This cover closes the right side of a wheeled robot's body and comes off for work on wheel and castor. Datum: floor and robot centre, front toward −y, right side toward −x.

The opening's seam line has corners (y, z) at (−222, 40), (−161, 191), (232, 212), (250, 257), (276, 257) and (276, 40), with radii 0, 62, 30, 12, 12, 0. The visible seam is 1 mm, and the skirt ends at z = 60. The surface must continue the body's: plan 500 × 630 mm with 125 mm corners at z = 325, narrowing 1° per side downward, then tucking in on a 130 mm radius below z = 110.

Behind it, the tyre's face stands at x = −220 (diameter 140 mm, axle at y = −170, z = 70), and the castor sweeps 63 mm round (−165, 195) at skirt height, with its spring fully compressed. Two tabs, bonded inside its upper edge, reach up behind the body's skin, and two blocks, bonded to its inside, are held to the robot's base plate by thumb screws from below. It carries only hand pressure and is wiped daily. We build 200 a year.

The panel must look like one piece with the body round it, so I give it the same skin: 3 mm flame-retardant ABS, vacuum-formed, then routed and painted. Its curves go two ways at the skirt and round the rear corner, which bent sheet can't follow.

The edge is routed 0.5 mm inside the seam line, half of the 1 mm gap. The lower edge stays open at z = 60, so the panel can drop and then move out sideways.

Wall thickness matters at the hem, where the tuck brings the skin closest to the wheels. With 3 mm the inside lies at x = −232 there. That leaves 12 mm to the tyre along the flat side, about 9.5 mm at the panel's front edge, where the corner already curves in, and about 4 mm to the castor in its widest swing. A much thicker wall would rub.

The model, in CadQuery:

```python
"""Right panel."""

import math
import cadquery as cq

WALL = 3  # formed shells
WIDTH, LENGTH, CORNER = 500, 630, 125
CORNER_X, CORNER_Y = WIDTH / 2 - CORNER, LENGTH / 2 - CORNER
SKIRT_Z = 60
WAIST_Z = 325
SEAM_GAP = 1
LOW_DRAFT = 1  # degrees per side that the body narrows below WAIST_Z
TUCK_Z, TUCK_R = 110, 130
PANEL_LINE = [(-222, SKIRT_Z - 20, 0), (-161, 191, 62), (232, 212, 30), (250, 257, 12), (276, 257, 12), (276, SKIRT_Z - 20, 0)]  # y, z, radius


def sin(angle):
    return math.sin(math.radians(angle))


def cos(angle):
    return math.cos(math.radians(angle))


def tan(angle):
    return math.tan(math.radians(angle))


def body_radius(z):
    """Corner radius of the body at height z, between the tuck and the waist."""
    return CORNER - (WAIST_Z - z) * tan(LOW_DRAFT)


def side_points(inset):
    """Top, knee, middle of the tuck and hem, as (distance from the corner's axis, z)."""
    cx, cz = body_radius(TUCK_Z) - TUCK_R * cos(LOW_DRAFT), TUCK_Z + TUCK_R * sin(LOW_DRAFT)
    r = TUCK_R - inset
    hem_angle = math.degrees(math.asin((cz - SKIRT_Z) / r))
    knee, middle, hem = [
        (cx + r * cos(a), cz - r * sin(a)) for a in (LOW_DRAFT, (LOW_DRAFT + hem_angle) / 2, hem_angle)
    ]
    top = (knee[0] + (WAIST_Z - knee[1]) * tan(LOW_DRAFT), WAIST_Z)
    return top, knee, middle, hem


def wall_profile():
    """Section of the lower body's wall, at the start of the rear corner."""
    top, knee, middle, hem = side_points(0)
    inner_top, inner_knee, inner_middle, inner_hem = side_points(WALL)
    return (
        cq.Workplane("XZ", origin=(CORNER_X, CORNER_Y, 0))
        .moveTo(*top)
        .lineTo(*knee)
        .threePointArc(middle, hem)
        .lineTo(*inner_hem)
        .threePointArc(inner_middle, inner_knee)
        .lineTo(*inner_top)
        .close()
    )


def panel_outline(grow):
    """The side panel from the side (y, z)."""
    corners = [(cq.Vector(0, y, z), radius) for y, z, radius in PANEL_LINE]
    face = cq.Face.makeFromWires(cq.Wire.makePolygon([p for p, _ in corners], close=True))
    for p, radius in corners:
        if radius:
            vertex = min(face.Vertices(), key=lambda v: (v.Center() - p).Length)
            face = face.fillet2D(radius, [vertex])
    return face.outerWire().offset2D(grow, "intersection")[0]


corner = wall_profile().revolve(90, (0, 0), (0, 1))
wall = wall_profile().extrude(2 * CORNER_Y).union(corner).union(corner.mirror("XZ"))

window = cq.Workplane("YZ").add(panel_outline(-SEAM_GAP / 2)).toPending().extrude(WIDTH)

result = wall.intersect(window).mirror("YZ")
```
